This disc carries the moving bristles of a water-driven wash brush, inside a fixed ring of bristles that must meet the work first. Measured forward from the front face of the ring's four arms, the ring's 14 mm hub ends at 1.5 mm, the drive shaft's hexagon, 5 mm across flats, runs from 2.3 to 12.5 mm with an M3 thread in its end, and the fixed bristles' tips stand at 43.5 mm; the ring's inner wall is 124 mm across, and the disc's own bristles are stapled tufts 3 mm thick that stand 30 mm free, with tips 3 mm behind the fixed ones. Up to 7.3 L/min of spent water must get past it from behind; it takes up to 1000 N mm at stall and 30 N on one side without jamming on the arms, no metal may touch car paint, and 100,000 are made a year.

Tuft length and tip height put the front face 10.5 mm ahead of the arms. The water needs a way out, so the plate is three swept lobes with open windows between, tied by a 112 mm rim. Each lobe holds 25 tufts.

Tuft holes are 5.5 mm deep, to give the staples a grip. A plate thick enough for that would be heavy and sink in the mould, so I mould 3 mm of polypropylene with a boss behind each hole. Three ribs per lobe run through the bosses from rim to hub. I estimate 0.7 mm of sag under 30 N on one side, to be tested, against a 2 mm gap. The smooth rim stands furthest back of the outer parts, so it would skid on the arms before a boss could catch.

The hub is raised, hollow and ribbed, with six 5 mm holes for water. Its hexagon is 0.08 mm tight on the shaft. A recess 4 mm deep sinks the screw's head and washer below the surface.

The part in FreeCAD (millimetres):

```python
"""Brush disc. z runs forward, toward the bristles' tips; the front face of the ring's arms lies at z = 3.5."""

import FreeCAD as App
import Part
from FreeCAD import Vector
from math import atan2, cos, degrees, radians, sin, tan

DRAFT, FINE_DRAFT = 1, 0.5
PRESS = 0.08
WALL = 2.5
DISC_R, DISC_RIM_W, DISC_HUB_R, DISC_CAP_R = 56, 2, 17.5, 16
DISC_Z, DISC_T, DISC_CAP_H, DISC_BOSS_D, DISC_BOSS_Z = 11, 3, 6, 11, 5.8
DISC_RIM_Z, DISC_RIB_Z, DISC_RIB_T = 5.5, 6.5, 1.8
LOBES = 3
LOBE_EDGES = [(15, 51), (35, 15), (55, -8.5)], [(55, 66), (35, 87), (15, 146)]  # radius, angle
TUFT_ROWS = [(49.5, 3, 10, 7), (42, 12, 11.5, 6), (34.5, 23, 14, 5), (27, 37, 18, 4), (19.5, 56, 25, 3)]  # radius, first angle, step, count
INNER_D = 3
INNER_DEPTH = 5.5
TUFT_BOSS_D = 5.6
HUB_HOLES, HUB_HOLE_D, HUB_HOLE_R, HUB_HOLE_ANGLE = 6, 5, 11, 19
SCREW_RECESS_D, SCREW_RECESS_H = 7.6, 4  # the head lies sunk, away from the paint
HEX_AF = 5
DISC_FACE = DISC_Z + DISC_T
DISC_TOP = DISC_FACE + DISC_CAP_H
SHAFT_FRONT = DISC_TOP - SCREW_RECESS_H
HEX_L = SHAFT_FRONT - DISC_BOSS_Z
ORIGIN, Z_AXIS = Vector(0, 0, 0), Vector(0, 0, 1)


def slope(angle):
    return tan(radians(angle))


def polar(radius, angle):
    return radius * cos(radians(angle)), radius * sin(radians(angle))


def turned(*profile):
    """The solid of revolution of (radius, z) corners."""
    outline = Part.makePolygon([Vector(r, 0, z) for r, z in (*profile, profile[0])])
    return Part.Face(outline).revolve(ORIGIN, Z_AXIS, 360)


def boss(d, foot, end, draft=FINE_DRAFT):
    """A round boss or core pin, d across at its foot, that narrows toward its end."""
    return turned((0, foot), (d / 2, foot), (d / 2 - abs(end - foot) * slope(draft), end), (0, end))


INNER_HOLES = [polar(r, first + step * k + 360 * lobe / LOBES) for lobe in range(LOBES) for r, first, step, count in TUFT_ROWS for k in range(count)]


def slot(start, end, width, z):
    """A round-ended outline about the line from start to end."""
    a, b = Vector(*start, z), Vector(*end, z)
    along = (b - a).normalize() * (width / 2)
    across = Vector(-along.y, along.x, 0)
    return Part.Wire([
        Part.LineSegment(a - across, b - across).toShape(),
        Part.Arc(b - across, b + along, b + across).toShape(),
        Part.LineSegment(b + across, a + across).toShape(),
        Part.Arc(a + across, a - along, a - across).toShape(),
    ])


def disc_rib(start, end, root):
    tip_t = DISC_RIB_T - 2 * abs(DISC_RIB_Z - root) * slope(FINE_DRAFT)
    return Part.makeLoft([slot(start, end, DISC_RIB_T, root), slot(start, end, tip_t, DISC_RIB_Z)], True, True)


leading, trailing = ([Vector(*polar(*p), DISC_Z) for p in edge] for edge in LOBE_EDGES)
lobe_r, lobe_start = LOBE_EDGES[0][-1]
lobe_end = LOBE_EDGES[1][0][1]
lobe_outline = Part.Wire([
    Part.Arc(*leading).toShape(),
    Part.Arc(leading[-1], Vector(*polar(lobe_r, (lobe_start + lobe_end) / 2), DISC_Z), trailing[0]).toShape(),
    Part.Arc(*trailing).toShape(),
    Part.LineSegment(trailing[-1], leading[0]).toShape(),
])
lobe = Part.Face(lobe_outline).extrude(Vector(0, 0, DISC_T))
lobes = [lobe.rotated(ORIGIN, Z_AXIS, 360 * k / LOBES) for k in range(LOBES)]
disc = Part.makeCylinder(DISC_HUB_R, DISC_T, Vector(0, 0, DISC_Z)).fuse(lobes)

# The rim ties the lobes. It stands furthest back, and skids on the ring's arms under a hard push
disc = disc.fuse(turned((DISC_R - DISC_RIM_W, DISC_FACE), (DISC_R, DISC_FACE), (DISC_R, DISC_Z), (DISC_R - 0.1, DISC_RIM_Z),
                        (DISC_R - DISC_RIM_W + 0.1, DISC_RIM_Z), (DISC_R - DISC_RIM_W, DISC_Z)))

# Raised hub, hollow and ribbed behind. The seams of its cones lie under ribs
hub_rib_angle = HUB_HOLE_ANGLE + 180 / HUB_HOLES
hub_rib = disc_rib((0, 0), (DISC_CAP_R - DISC_RIM_W, 0), DISC_TOP - WALL)
hub_ribs = [hub_rib.rotated(ORIGIN, Z_AXIS, hub_rib_angle + 360 * k / HUB_HOLES) for k in range(HUB_HOLES)]
cap = boss(2 * DISC_CAP_R, DISC_FACE, DISC_TOP, DRAFT)
cap_front = max(cap.Faces, key=lambda face: face.CenterOfMass.z)
cap = cap.makeFillet(1, cap_front.Edges)
skirt = boss(2 * DISC_CAP_R, DISC_Z, DISC_RIB_Z, DRAFT).rotated(ORIGIN, Z_AXIS, TUFT_ROWS[-1][1])
hollow = boss(2 * (DISC_CAP_R - DISC_RIM_W), DISC_RIB_Z, DISC_TOP - WALL, DRAFT).rotated(ORIGIN, Z_AXIS, hub_rib_angle)
disc = disc.fuse(cap).fuse(skirt).cut(hollow)
disc = disc.fuse(boss(DISC_BOSS_D, DISC_TOP - WALL, DISC_BOSS_Z)).fuse(hub_ribs)

# Three ribs behind each lobe run through its tuft bosses, from rim to hub
rib_headings = {}
for share in (0, 0.5, 1):
    chain = [(r, first + step * round(share * (count - 1))) for r, first, step, count in TUFT_ROWS]
    chain = [(DISC_R - DISC_RIM_W, chain[0][1]), *chain, (DISC_CAP_R - 1, chain[-1][1])]
    ribs = []
    for lobe_angle in (360 * k / LOBES for k in range(LOBES)):
        points = [polar(r, angle + lobe_angle) for r, angle in chain]
        for a, b in zip(points, points[1:]):
            ribs.append(disc_rib(a, b, DISC_Z))
            rib_headings[a] = degrees(atan2(b[1] - a[1], b[0] - a[0]))
    disc = disc.fuse(ribs)

# Each ribbed boss is turned so that its seam lies under the rib
tuft_boss = boss(TUFT_BOSS_D, DISC_Z, DISC_RIB_Z, DRAFT)
tuft_hole = boss(INNER_D, DISC_FACE, DISC_FACE - INNER_DEPTH)
disc = disc.fuse([tuft_boss.rotated(ORIGIN, Z_AXIS, rib_headings.get(p, 0)).translated(Vector(*p, 0)) for p in INNER_HOLES])
disc = disc.cut([tuft_hole.translated(Vector(*p, 0)) for p in INNER_HOLES])

hex_r = (HEX_AF - PRESS) / 2 / cos(radians(30))
hexagon = Part.makePolygon([Vector(*polar(hex_r, 60 * (k % 6)), SHAFT_FRONT) for k in range(7)])
shaft = Part.Face(hexagon).extrude(Vector(0, 0, -HEX_L))
disc = disc.cut(shaft).cut(boss(SCREW_RECESS_D, DISC_TOP, SHAFT_FRONT))
disc = disc.cut([
    Part.makeCylinder(HUB_HOLE_D / 2, DISC_CAP_H, Vector(*polar(HUB_HOLE_R, HUB_HOLE_ANGLE + 360 * k / HUB_HOLES), DISC_FACE))
    for k in range(HUB_HOLES)
])

result = disc.removeSplitter()
Part.show(result)
```
